A drone's fuselage has a long hatch on top. Something must support the hatch's edge, stiffen the thin shell around the opening and hold a satellite receiver, 50 mm across and 32 g, just under the hatch's front.

Work in the hatch's plane, from the middle of its front edge, x aft.
- The hatch is 433 long.
- Shell's inner half width: about 65 at x 0, 98 at x 93, 114 at x 225, 110 at x 433.
- Nose bulkhead: 3 thick, rear face at x −7, with two slots from y 28 to 42 each side.
- The hatch's tongue, 40 wide, dips into the same bulkhead between those slots.
- A second bulkhead supports the sill at x 345.
- Batteries up to 200 × 120 go in and out behind x 100.

Hands press the hatch shut with about 50 N. 100 a year.

The hatch's two long edges lie in one plane, so the sill can be a flat piece: 3 mm birch plywood, laser-cut to follow the shell and bonded to it all along. That bond carries the 50 N into the shell, so the rails need only be about 12 mm wide.

They leave an opening some 170 mm wide at x 93, growing to about 200, so a battery passes lengthwise. The sill is open at its rear end.

Ahead of x 93 it stays solid as a shelf. The receiver sits there at x 62, with 6 mm of shelf behind it.

Two tabs, 14 mm wide, enter the nose bulkhead's slots and set the front's height; the second bulkhead, under the rails at x 345, sets the slope. Both do so before any glue. Between them a notch 44 mm wide lets the hatch's tongue through.

CAD program (build123d, mm):

```python
"""Hatch sill. The hatch lies on it; its front shelf carries the satellite receiver."""

import math
from bisect import bisect
from build123d import *

POD_WALL = 1.2
BOND = 0.12
POD_LINING = POD_WALL + BOND
PLY = 3
FIT = 0.1  # play of a bonded slot or hole, each side
POD_TIP, FIREWALL_X = 103, 1062
POD_ROWS = [
    (POD_TIP, 0, 292, 292, 2, 2, 0, 292), (122, 42, 335, 249, 2, 2.2, 0, 294), (165, 70, 376, 223, 2.2, 2.6, 0, 297), (230, 94, 411, 214, 2.3, 2.8, 0, 302),
    (320, 113, 431, 214, 2.3, 3, 0, 308), (410, 121, 434, 214, 2.1, 3.2, 0, 312), (520, 122, 426, 214, 2, 3.3, 0, 315), (595, 122, 424, 214, 2.1, 3.3, 0, 317),
    (645, 122, 424, 214, 2.5, 3.3, 5, 319), (695, 122, 435, 214, 6.5, 3.3, 14, 320), (752, 122, 450, 214, 12, 3.3, 16, 320), (960, 119, 448, 214, 9, 3.3, 32, 320),
    (FIREWALL_X, 114, 448, 215, 9, 3.3, 26, 320)]
CROWN = 1.5  # degrees by which flat tops and the belly fall off from the seam
HATCH_AT = (168, 330)
HATCH_SLOPE = 4.5
HATCH_LENGTH = 433
HATCH_GAP = 0.8
NOSE_FORMER = 159.5
RAIL_W = 12
TONGUE_W = 40
GPS_D, GPS_X = 50, 62  # the receiver's x is on the hatch sill
SIDES = (-1, 1)  # left, right


def cos(a):
    return math.cos(math.radians(a))


def tan(a):
    return math.tan(math.radians(a))


def spot(place, *point):
    return (place * Pos(*point)).position


def curve(points, ways=None):
    return Edge.make_spline([Vector(p) for p in points], ways, parameters=list(range(len(points))), scale=False)


def closed(*runs):
    """A wire through smooth runs of points, joined by straight lines; a run of one point is a corner."""
    edges = []
    for run, following in zip(runs, runs[1:] + runs[:1]):
        if len(run) > 1:
            edges.append(curve(run))
        if (Vector(run[-1]) - Vector(following[0])).length > 1e-6:
            edges.append(Edge.make_line(run[-1], following[0]))
    return Wire(edges)


def cut_flat(outline, thickness):
    """A flat piece, with the XY plane in its middle."""
    with BuildPart() as plate:
        extrude(Pos(0, 0, -thickness / 2) * outline, amount=thickness, dir=(0, 0, 1))
    return plate.part


def row_at(rows, x, tip=None):
    """The row at x, on curves that pass through the given rows and never overshoot them, and close round at a tip."""
    def run(v):
        return v if tip is None else math.copysign(math.sqrt(abs(v - tip)), v - tip)

    us, u = [run(r[0]) for r in rows], run(x)
    k = min(max(bisect(us, u) - 1, 0), len(rows) - 2)
    h, row = us[k + 1] - us[k], [x]
    t = (u - us[k]) / h
    for i in range(1, len(rows[0])):
        before, here, after = ((rows[j + 1][i] - rows[j][i]) / (us[j + 1] - us[j]) for j in (max(k - 1, 0), k, min(k + 1, len(rows) - 2)))
        p, q = (2 * a * here / (a + here) if a * here > 0 else 0 for a in (before, after))
        row.append((1 + 2 * t) * (1 - t) ** 2 * rows[k][i] + t * (1 - t) ** 2 * h * p + t * t * (3 - 2 * t) * rows[k + 1][i] + t * t * (t - 1) * h * q)
    return row


def lined(rows, x, inset, tip=None):
    row, a, b = (row_at(rows, x + dx, tip) for dx in (0, -0.05, 0.05))
    for i, sense in ((1, -1), (2, -1), (3, 1)):
        row[i] += sense * inset * math.hypot(1, (b[i] - a[i]) / 0.1)
    return row


def crowned(high, n, y):
    """The height of a quarter section of fullness n, less its fall at y."""
    return high - math.copysign(y * tan(CROWN) * min(max(n - 2.2, 0), 1), high)


def half_width(row, z):
    _, half, top, bottom, n_top, n_bottom, lean, mid = row
    high, n, lean = (top - mid, n_top, lean) if z > mid else (bottom - mid, n_bottom, 0)
    low, wide = 0, half
    for _ in range(30):
        y = (low + wide) / 2
        r = (z - mid) / crowned(high, n, y)
        low, wide = (y, wide) if y < (half - lean * r * r) * max(1 - r**n, 0) ** (1 / n) else (low, y)
    return low


def steps(a, b, step):
    count = round(abs(b - a) / step)
    return [a + (b - a) * k / count for k in range(count + 1)]


def pod_row(x):
    return lined(POD_ROWS, x, POD_LINING, POD_TIP)


HATCH = Pos(HATCH_AT[0], 0, HATCH_AT[1]) * Rot(0, -HATCH_SLOPE, 0)


def cut_out(*shapes):
    for shape in shapes:
        add(shape, mode=Mode.SUBTRACT)


def box_at(x0, x1, y0, y1, radius=0):
    """A rectangle for a sketch, by its edges."""
    wire = Wire.make_polygon([(x0, y0), (x1, y0), (x1, y1), (x0, y1)])
    face = Face(wire)
    return face.fillet_2d(radius, face.vertices()) if radius else face


SILL_TAB = (TONGUE_W / 2 + 8, TONGUE_W / 2 + 22)
NOSE_IN_HATCH = (NOSE_FORMER - HATCH_AT[0]) / cos(HATCH_SLOPE)


def both_edges(run):
    """The outline that a run of (x, half width) makes with its mirror image."""
    return Face(closed(run, [(x, -y) for x, y in run[::-1]]))


def hatch_edge(x0, x1, low, high, inset=0):
    """(x, half width) along the hatch, for a plate between two levels of its frame."""
    return [(x, min(half_width(pod_row(p.X), p.Z) for z in (low, high) for p in [spot(HATCH, x, 0, z)]) - inset * math.hypot(1, 60 / (x + 80))) for x in steps(x0, x1, 18)]


front, levels = NOSE_IN_HATCH + PLY / 2 + FIT, (-PLY - FIT, -HATCH_GAP - 0.2)
with BuildSketch() as sill:
    add(both_edges(hatch_edge(front, HATCH_LENGTH, levels[0], -FIT)[:2] + hatch_edge(front, HATCH_LENGTH, *levels)[2:]))
    cut_out(both_edges(hatch_edge(GPS_X + GPS_D / 2 + 6, HATCH_LENGTH + 1, *levels, RAIL_W)), box_at(front - 1, 12, -TONGUE_W / 2 - 2, TONGUE_W / 2 + 2))
    for side in SIDES:
        add(box_at(NOSE_IN_HATCH - PLY / 2, 0, side * SILL_TAB[0], side * SILL_TAB[1]))

result = cut_flat(sill.sketch, PLY)
```
